The power supply and control board of a benchtop instrument need an upright carrier behind its drive frame. Measure x from the centreline and heights from the top of the base.
- It stands against the rear edges of two uprights, 10 mm wide, at x = ±100, with M4 threads at heights 50 and 185.
- Supply on the rear: 215 x 115 mm, 0.76 kg, centred at height 265. M4 threads, 4.5 mm deep, at x = ±75, 25 mm above and below its centre.
- Board on the rear: 170 x 100 mm, centred at height 100, held 6 mm off at x = 0 and ±80, 45 mm above and below its centre.
- Cables pass through grommets for 30 mm holes at x = -45 and 128, height 182. A cable clip sits at x = 0, height 245.5.
- Protective earth point at x = -132, height 195.
- Keep clear of a duct beyond x = 178, and of cables in the lowest 20 mm.
- Build rate: 300 a year.

All the parts mount on one plane, so a flat sheet does the job with no bends: 300 x 297 mm, laser-cut from 2 mm galvanised steel. Zinc protects the cut sheet well enough inside a housing, and it conducts. The earth terminal therefore touches bare metal, with no paint to scrape away.

The sheet runs from height 28, above the cables, to 325, which is 2.5 mm past the supply's top edge. Its sides end at x = ±150, 28 mm short of the duct.

The load is small, 0.76 x 9.81 = 7.5 N from the supply. The thickness suits the fixings: a 6 mm screw through 2 mm of sheet goes 4 mm into the supply's 4.5 mm threads and does not bottom.

Holes for the uprights and the supply are 5 mm for M4, which allows for errors between the frame's two sides. The board's six holes are 4.2 mm for pressed-in spacers, and two 4 mm holes take pressed studs for the earth and the cable clip.

CAD program (build123d, mm):

```python
"""Tray. Here z counts from the bench, 20 mm below the top of the base."""

from build123d import *

BACK = (0, 1, 0)
SIDES = (-1, 1)
STANDING = (Align.CENTER, Align.CENTER, Align.MIN)
CUT = Mode.SUBTRACT
LOOSE_M4 = 5
LUG_T = 2
TRAY_GROMMET_D = 30
UPRIGHT_X = 100
TRAY_SCREW_Z = (70, 205)
TRAY_HALF = 150
TRAY_Z = (48, 345)
BOARD_Z = 120
BOARD_HOLES = [(x, s * 45) for x in (-80, 0, 80) for s in SIDES]
SUPPLY_Z = 285
SUPPLY_HOLES = [(s * 75, t * 25) for s in SIDES for t in SIDES]
TRAY_GROMMETS = [(-45, 202), (128, 202)]
EARTH_AT = (-132, 215)
LOOP_Z = 277
LOOP_X = 0
P_CLIP_HOLE = 11.5


def on(point, way, x=None):
    """The place at point whose z runs along way."""
    return Plane(origin=point, x_dir=x, z_dir=way).location


def pegs(points, way, d, length, mode=Mode.ADD):
    with Locations(*[on(p, way) for p in points]):
        Cylinder(d / 2, length, align=STANDING, mode=mode)


def holes(points, way, d, depth):
    pegs(points, way, d, depth, CUT)


def at_y(y, spots):
    return [(x, y, z) for x, z in spots]


def around(centres, pattern):
    return [(a + u, b + v) for a, b in centres for u, v in pattern]


def panel(xs, ys, r=0, mode=Mode.ADD):
    """A rectangle in a sketch, from edge to edge."""
    with Locations((sum(xs) / 2, sum(ys) / 2)):
        size = abs(xs[1] - xs[0]), abs(ys[1] - ys[0])
        RectangleRounded(*size, r, mode=mode) if r else Rectangle(*size, mode=mode)


with BuildPart() as tray:
    with BuildSketch(Plane.XZ):
        panel((-TRAY_HALF, TRAY_HALF), TRAY_Z, 5)
    extrude(amount=-LUG_T)
    holes(at_y(0, [(s * UPRIGHT_X, z) for s in SIDES for z in TRAY_SCREW_Z] + around([(0, SUPPLY_Z)], SUPPLY_HOLES)), BACK, LOOSE_M4, LUG_T)
    holes(at_y(0, around([(0, BOARD_Z)], BOARD_HOLES)), BACK, 4.2, LUG_T)
    holes(at_y(0, [EARTH_AT, (LOOP_X, LOOP_Z - P_CLIP_HOLE)]), BACK, 4, LUG_T)
    holes(at_y(0, TRAY_GROMMETS), BACK, TRAY_GROMMET_D, LUG_T)

result = tray.part
```
